The stator of this servo motor has twelve teeth, and I want the coils wound beforehand and pushed on from outside. Please design the sheet that forms the teeth.

From the motor's axis: the rotor is 34.8 across and needs about 0.45 of air. The bobbins take the room from radius 19.4 to 31.9, with a passage 5.8 wide at its narrowest. A separate yoke ring closes the outside. It has flats at radius 32 and twelve seats, 5.66 wide, that end at radius 33.23. The stack is 34 long.

Each tooth carries a magnet flux of about 0.22 mWb, which alternates at up to 333 Hz. The bore must stay round without machining. The winding may reach 120 °C.

Quantity: sheets for 20,000 stacks a year.

Flux that alternates at 333 Hz calls for thin, insulated electrical steel. I take M400-50A at 0.5 mm, 68 sheets to the stack, stamped from strip with bonding varnish.

All twelve teeth stay in one star, so a single die stroke decides the bore's roundness. It is 35.7 mm across and leaves 0.45 mm of air. Neighbouring teeth are joined by bridges 3.4 mm long and 0.42 mm thick at the thinnest. They leak about 0.42 x 34 mm² x 2 T = 0.03 mWb each, the price of a closed bore.

The teeth are 5.6 mm wide and parallel from radius 19.3 outwards, so bobbins slide on freely. The flux gives 0.22 mWb / (5.6 x 34 mm²) = 1.2 T, which leaves room for the coils' own field. The ends reach 33.2 mm, 1.2 mm into the yoke's seats, with 0.03 mm of play all round.

CAD program (OpenSCAD, mm):

```openscad
// Tooth lamination.

$fn = 192;

SLOTS = 12;
PITCH = 360 / SLOTS;
SHEET = 0.5;
STATOR_BORE = 35.7;
BRIDGE = 0.5;  // joins the tooth tips
BRIDGE_W = 3.4;
TOOTH_W = 5.6;
SHOE_AT = 19.3;
YOKE_AT = 32;
TOOTH_KEY = 1.2;
eps = 0.01;

function polar(radius, degrees) = radius * [cos(degrees), sin(degrees)];

function turned(point, degrees) =
    let (c = cos(degrees), s = sin(degrees))
    [point.x * c - point.y * s, point.x * s + point.y * c];

// The corners of one tooth pitch, repeated for all teeth.
function round_the_stator(points) =
    [for (k = [0 : SLOTS - 1], p = points) turned(p, PITCH * (k + 0.5))];

function tooth_corners() =
    let (
        bridge = STATOR_BORE / 2 + BRIDGE,
        side = [
            [YOKE_AT + TOOTH_KEY, TOOTH_W / 2],
            [SHOE_AT, TOOTH_W / 2],
            polar(bridge, PITCH / 2 - BRIDGE_W / 2 / bridge * 180 / PI)
        ]
    )
    round_the_stator(concat([for (i = [2 : -1 : 0]) [side[i].x, -side[i].y]], side));

module lamination() {
    difference() {
        linear_extrude(SHEET)
            polygon(tooth_corners());
        translate([0, 0, -eps])
            cylinder(h = SHEET + 2 * eps, d = STATOR_BORE);
    }
}

lamination();
```
